On a spraying drone's landing gear, a crossbar that carries the tank meets a sloping leg, and the joint is a two-part clamp of which this is one half. Both tubes are 20 mm outside with 1.5 mm walls, and their axes cross in the plane where the halves meet. The leg leans 26.3° from square to the crossbar. The crossbar's end stands 17 mm from that crossing, and a 4.5 mm hole runs through it at 36 mm, square to that plane.

The leg bends most just here, so it may not be drilled. A mirror-image half closes from the other side. At 2.2 g each joint carries 170 N and about 7 N m of twist from the crossbar, plus landing shocks, in mud and spray. It has to come apart to remove the tank. We need 1,200 a year.

The leg can't be drilled, so it has to be held by friction, while the crossbar can be pinned by a bolt through its hole. Two skewed half bores, lugs and a boss would take long to mill, and 1,200 a year, with a mirrored partner, justify a die. It is A380, drawn straight off the parting plane.

The saddle runs 28 mm along the leg each way, with a 2.2 mm wall. Two lugs about 9 mm deep face each other across the leg, for M4 screws 14.5 mm to either side of its axis. They stand 10 mm along it from the crossing, toward the wide angle between the tubes, which leaves room for a lug beside the crossbar. With 2 kN in each, friction at 0.15 on both halves is at least 2 × 0.15 × 4,000 = 1,200 N, against 170 N.

The branch is 50 mm long, with a boss over the crossbar's hole for a through bolt, which takes the crossbar's twist. The half stops 0.5 mm short of the parting plane, so the pair leaves 1 mm to close on the tubes. The screw holes are cast with 2° of draft.

The lugs stand on both sides of the leg because the branch is too weak to hold the half down. With both on the side away from the crossbar, the half tips over the leg until the branch's bolt, 32.3 mm from the leg's axis, holds it with 4,000 × 14.5 / 32.3 = 1,800 N. Where the branch leaves the saddle, 17 mm short of the bolt, that bends its 1.9 mm half ring (99 mm³ at the edges) with 31 N m, or about 310 MPa, and A380 yields at about 160. Opposite each other, the two screws balance at 2,000 N × 14.5 mm = 29 N m each way, and the branch is left out of it. Their 4,000 N lands 10 mm from the saddle's middle, well within its 28 mm, so the half doesn't tip along the leg either. A second pair would need a lug in the narrow angle, where its nut would stand in the way of the spray hose on a rear leg.

The part in OpenSCAD (millimetres):

```openscad
// Tee half left.

$fn = 96;

POD_DRAFT = 1.5;
LEG_D = 20;
FOOT_D = 40;
KNEE = [112, 183, 440];
SKID = [342, 420, FOOT_D / 2];
TEE_WALL = 2.2;
TEE_RUN = 28;
TEE_BRANCH = 50;
TEE_BOLT = 36;
TEE_BOSS_H = 13.5;
TEE_LUG = [10, 14.5];  // along the leg and beside it: the leg bends most here, and has no hole
TEE_LUG_H = 9;
TEE_LUG_W = 10;
LEG_WAY = (SKID - KNEE) / norm(SKID - KNEE);
LEG_SLANT = asin(LEG_WAY.y);
TEE_GAP = 0.5;
eps = 0.01;

// A round post or hole from z0 to z1, d across at z0; it narrows toward z1 by the draft.
// Both ends run on by over, along the same slope.
module post(z0, z1, d, draft = 0, over = 0) {
    high = abs(z1 - z0);
    translate([0, 0, z0])
        rotate([z1 < z0 ? 180 : 0, 0, 0])
            translate([0, 0, -over])
                cylinder(h = high + 2 * over,
                         d1 = d + 2 * over * tan(draft),
                         d2 = d - 2 * (high + over) * tan(draft));
}

// A cylinder along x.
module rod(x0, length, d) {
    translate([x0, 0, 0])
        rotate([0, 90, 0])
            cylinder(h = length, d = d);
}

// Half a cylinder along x that stands on the plane z; its ends lean in by the draft.
module half_round(x0, x1, d, z, lean = POD_DRAFT) {
    lean_in = d / 2 * tan(lean);
    intersection() {
        rod(x0 - 1, x1 - x0 + 2, d);
        rotate([90, 0, 0])
            linear_extrude(height = 2 * d, center = true)
                polygon([
                    [x0, z],
                    [x1, z],
                    [x1 - lean_in, d / 2 + 1],
                    [x0 + lean_in, d / 2 + 1]
                ]);
    }
}

// The crossbar runs along +x, the leg crosses at the origin.
// The lugs are about 9 mm deep: 2 kN in a screw puts 75 MPa on them.
module tee_half_left() {
    outside = LEG_D + 2 * TEE_WALL;
    run = 90 + LEG_SLANT;

    difference() {
        union() {
            rotate([0, 0, run])
                half_round(-TEE_RUN, TEE_RUN, outside, TEE_GAP);
            half_round(0, TEE_BRANCH, outside - 0.6, TEE_GAP);
            translate([TEE_BOLT, 0, 0])
                post(TEE_BOSS_H, 8, 9, -2);

            // both lugs in one bar, which the leg's bore parts
            rotate([0, 0, LEG_SLANT])
                hull()
                    for (s = [1, -1])
                        translate([s * TEE_LUG[1], TEE_LUG[0], 0])
                            post(TEE_GAP, TEE_LUG_H, TEE_LUG_W, 1.5);
        }

        rotate([0, 0, run])
            rod(-TEE_RUN - 1, 2 * TEE_RUN + 2, LEG_D);
        rod(0, TEE_BRANCH + 1, LEG_D);
        translate([TEE_BOLT, 0, 0])
            post(TEE_BOSS_H, 8, 5, 2, eps);

        // one screw on each side of the leg, so that the half doesn't tip over it
        rotate([0, 0, LEG_SLANT])
            for (s = [1, -1])
                translate([s * TEE_LUG[1], TEE_LUG[0], 0])
                    post(TEE_GAP, TEE_LUG_H, 5.1, 2, eps);
    }
}

tee_half_left();
```
